- Inner wall of a water jacket that keeps a vacuum furnace from warming its neighbours. Heights count from its rear face.
- Water: 1.5 l/min, 30 °C, 4 bar, taking up to 2,200 W over the whole length.
- Four 6 mm legs at radius 37 mm end at 3.5 mm: water tubes of 4 mm bore at 66 and 114°, solid stays at 210 and 330°.
- A plain sleeve, 90.0 mm inside and 93 mm outside, covers it from 2.5 to 180 mm.
- The furnace, 77.5 mm across, starts at 28 mm; its lugs, 80.0 mm across their corners, centre in the jacket at 181 to 182 mm.
- A 59 mm plate with three 14.5 mm lobes, at radius 32 mm and 0, 180 and 270°, must pass through from the front.
- A nose ring of 84.6 mm bore slides on from 182 to 186.5 mm.
- Vacuum outside; 60 a year.

Both water tubes arrive at the rear, but the front needs cooling too. In a plain annulus the water would creep, and take the short way from inlet to outlet. So I mill a two-start helix, 6 mm wide and 3 mm deep: 25,000 mm³/s / 18 mm² = 1.4 m/s. The starts meet in a groove near the front, and the water returns by the second.

The body is turned from 316L. Its lands measure 90.08 mm, so the sleeve grips them by 0.08 mm and water cannot cross. A 93 mm shoulder stops the sleeve.

The bore is 81 mm. At the front groove 1.4 mm of wall remains; 4 bar against vacuum stresses it to 0.5 × 41.2 / 1.4 = 15 MPa.

The rear 22 mm is bored to only 61 mm, which leaves steel for the leg sockets and the drilled 4 mm feeds. Three 16 mm notches there let the lobed plate through. An 84 mm spigot in front centres the nose ring.

The part in FreeCAD (millimetres):

```python
"""Jacket liner."""

from math import cos, radians, sin

import FreeCAD as App
import Part
from FreeCAD import Vector

EDGE = 0.5
SLIP = 0.1  # play on the diameter of what slips together
LEAD_IN_L = 2.5
PORT_R = 32
PORT_ANGLES = (0, 180, 270)
WELD_LIP = 1
WELD_RELIEF = 1.5
WATER_R, WATER_ANGLES = 37, (66, 114)
WATER_D = 6
WATER_BORE = 4
JACKET_L, SLEEVE_D, SLEEVE_WALL, SLEEVE_STOP = 180, 93, 1.5, 2.5
LINER_BORE, LINER_SPIGOT, ROOT_D = 81, 5, 84
MANIFOLD_BORE, MANIFOLD_L, NOTCH_D, TUBE_SOCKET = 61, 22, 16, 4
CHANNEL_W, CHANNEL_LEAD, CHANNEL_Z, CROSSOVER_Z, CROSSOVER_W = 6, 20, 9, 171, 7
CHANNEL_OVERRUN, SECOND_START = 9, 165  # degrees
SHRINK = 0.08  # the sleeve grips the lands, so that no water crosses from one start to the other
STAY_D, STAY_ANGLES = 6, (210, 330)  # with the water tubes, the jacket's four legs
LINER_D, LINER_L = SLEEVE_D - 2 * SLEEVE_WALL + SHRINK, JACKET_L + LINER_SPIGOT
FEED_Z = (CHANNEL_Z + CHANNEL_LEAD * (SECOND_START + WATER_ANGLES[0] - WATER_ANGLES[1]) / 360, CHANNEL_Z)
X, Y, Z = Vector(1, 0, 0), Vector(0, 1, 0), Vector(0, 0, 1)


def polar(r, angles):
    return [(r * cos(radians(a)), r * sin(radians(a))) for a in angles]


def radial(r, z, angle=0):
    """A place whose z points away from the axis."""
    turn = App.Placement(Vector(), App.Rotation(Z, angle))
    return turn * App.Placement(Vector(r, 0, z), App.Rotation(Y, 90))


PORTS = polar(PORT_R, PORT_ANGLES)
WATER = polar(WATER_R, WATER_ANGLES)
STAYS = polar(WATER_R, STAY_ANGLES)


def boss(d, z0, z1, at=((0, 0),)):
    return [Part.makeCylinder(d / 2, z1 - z0, Vector(x, y, z0)) for x, y in at]


def bore(body, d, z0, z1, at=((0, 0),)):
    return body.cut(boss(d, z0, z1, at))


def cross_hole(body, d, z, r0, r1, angle=0):
    hole = Part.makeCylinder(d / 2, r1 - r0)
    return body.cut(hole.transformed(radial(r0, z, angle).toMatrix()))


def turned(points):
    """Revolves an outline of (diameter, z) points."""
    outline = [Vector(d / 2, 0, z) for d, z in points]
    section = Part.Face(Part.makePolygon(outline + outline[:1]))
    return section.revolve(Vector(), Z, 360)


def groove(body, root_d, d, z, width):
    return body.cut(turned([(root_d, z - width / 2), (d, z - width / 2), (d, z + width / 2), (root_d, z + width / 2)]))


def weld_lips(body, d, z, places):
    # grooves from z upward that leave, round each hole, a lip as thin as its tube
    lip_d = d + 2 * WELD_LIP
    outer = boss(lip_d + 2 * WELD_RELIEF, z, z + WELD_RELIEF, places)
    inner = boss(lip_d, z, z + WELD_RELIEF, places)
    return body.cut([o.cut(i) for o, i in zip(outer, inner)])


def channel_starts():
    """Angle and height at which each start of the helix begins, just behind its feed hole."""
    return [(a - CHANNEL_OVERRUN, z - CHANNEL_LEAD * CHANNEL_OVERRUN / 360) for a, z in zip(WATER_ANGLES, FEED_Z)]


def channel(rise):
    helix = Part.Wire(Part.makeHelix(CHANNEL_LEAD, rise, LINER_D / 2))
    r0, r1, h = ROOT_D / 2, LINER_D - ROOT_D / 2, CHANNEL_W / 2
    section = Part.makePolygon([Vector(r0, 0, -h), Vector(r1, 0, -h), Vector(r1, 0, h), Vector(r0, 0, h), Vector(r0, 0, -h)])
    return helix.makePipeShell([section], True, True)


LINER_OUTSIDE = [(LINER_D - 2 * EDGE, JACKET_L), (LINER_D, JACKET_L - LEAD_IN_L), (LINER_D, SLEEVE_STOP), (SLEEVE_D, SLEEVE_STOP)]

liner = turned([(0, JACKET_L), *LINER_OUTSIDE, (SLEEVE_D, 0), (0, 0)])
for angle, z in channel_starts():
    while z < CROSSOVER_Z:
        cutter = channel(min(CHANNEL_LEAD, CROSSOVER_Z - z))
        place = App.Placement(Vector(0, 0, z), App.Rotation(Z, angle))
        liner = liner.cut(cutter.transformed(place.toMatrix()))
        z += CHANNEL_LEAD
liner = groove(liner, ROOT_D - 2 * SLIP, SLEEVE_D, CROSSOVER_Z, CROSSOVER_W)
liner = liner.fuse(boss(ROOT_D, JACKET_L, LINER_L))
liner = bore(liner, LINER_BORE, MANIFOLD_L, LINER_L)
manifold = boss(MANIFOLD_BORE, 0, MANIFOLD_L)[0]
manifold = manifold.multiFuse(boss(NOTCH_D, 0, MANIFOLD_L, PORTS)).removeSplitter()
liner = liner.cut(manifold)
liner = bore(liner, WATER_D + SLIP, 0, TUBE_SOCKET, WATER)
liner = weld_lips(liner, WATER_D + SLIP, 0, WATER)
liner = bore(liner, STAY_D + SLIP, 0, TUBE_SOCKET, STAYS)
for place, angle, z in zip(WATER, WATER_ANGLES, FEED_Z):
    liner = bore(liner, WATER_BORE, 0, z + WATER_BORE / 2 + EDGE, [place])
    liner = cross_hole(liner, WATER_BORE, z, WATER_R, LINER_D / 2, angle)

result = liner
Part.show(result)
```
